An exoskeleton's seat band hangs from a buckle on each side of the pelvis, and this short link ties the buckle to the frame. The frame offers two M5 screws, one 8 mm above and one 8 mm below the datum, with 15 mm washers; the buckle's fixed bar is 4 mm thick, takes webbing 25 mm wide, and lies 28 mm below the datum. Half the wearer's weight, 500 N, pulls down on it, and the buckle must be free to swing as the wearer sits down. It gets sweat and cleaning; 100 a year.

Webbing lets the buckle swing and needs no hinge. A piece about 100 mm long, 25 mm wide and 1.5 mm thick goes down from the screws, round the bar and back up, so two layers share the load.

Both layers have the same two 5.5 mm holes, and the screws pass through all of it. The buckle is therefore held by a closed loop, with no seam to fail. Each layer carries 250 N; beside a hole 19.5 x 1.5 mm is left, which makes 8.5 MPa. The screws also clamp the layers under their washers, which takes load off the holes' edges.

The ends reach 9 mm beyond the upper hole, and their corners are rounded to 3 mm.

The model, in CadQuery:

```python
"""Seat hanger. y points up and z runs along the webbing's width. The datum midway between the screws lies at y = 82, the frame's face at x = 214."""

import math
import cadquery as cq

WING_X = 208
BRACKET_T = 6
BAND_Z = 82
BAND_SCREWS = (-8, 8)
WEBBING_T = 1.5
PLY_GAP = 0.5
WEBBING_W = 25
BUCKLE_BAR = 4
LOCK_BARS = 12
SEAT_LOCK_Z = 42
CLEAR = {3: 3.4, 4: 4.5, 5: 5.5, 6: 6.6, 8: 9}

BAND_X = WING_X + BRACKET_T
HANGER_TOP = BAND_Z + 17
BAR_Y = SEAT_LOCK_Z + LOCK_BARS
BEND_R = 3

# The webbing's faces towards the buckle's bar
front = BAND_X + WEBBING_T
back = front + BUCKLE_BAR
free = front + PLY_GAP

# Behind the bar, the free end slants back to the front ply between two bends
slant = math.atan2(back - free, 6)
setback = BEND_R * math.tan(slant / 2)
low_y = BAR_Y + 3 - setback
high_y = BAR_Y + 9 + setback


def on_low_bend(r):
    return back - BEND_R + r * math.cos(slant), low_y + r * math.sin(slant)


def on_high_bend(r):
    return free + BEND_R - r * math.cos(slant), high_y - r * math.sin(slant)


webbing = (
    cq.Workplane("XY")
    .moveTo(front, HANGER_TOP)
    .lineTo(front, BAR_Y)
    .tangentArcPoint((back, BAR_Y), relative=False)
    .lineTo(back, low_y)
    .tangentArcPoint(on_low_bend(BEND_R), relative=False)
    .lineTo(*on_high_bend(BEND_R))
    .tangentArcPoint((free, high_y), relative=False)
    .lineTo(free, HANGER_TOP)
    .lineTo(free + WEBBING_T, HANGER_TOP)
    .lineTo(free + WEBBING_T, high_y)
    .tangentArcPoint(on_high_bend(BEND_R - WEBBING_T), relative=False)
    .lineTo(*on_low_bend(BEND_R + WEBBING_T))
    .tangentArcPoint((back + WEBBING_T, low_y), relative=False)
    .lineTo(back + WEBBING_T, BAR_Y)
    .tangentArcPoint((BAND_X, BAR_Y), relative=False)
    .lineTo(BAND_X, HANGER_TOP)
    .close()
    .extrude(WEBBING_W / 2, both=True)
    .edges("|X")
    .fillet(3)
)

screw_holes = (
    cq.Workplane("YZ", origin=(BAND_X - 1, 0, 0))
    .pushPoints([(BAND_Z + z, 0) for z in BAND_SCREWS])
    .circle(CLEAR[5] / 2)
    .extrude(10)
)

result = webbing.cut(screw_holes)
```
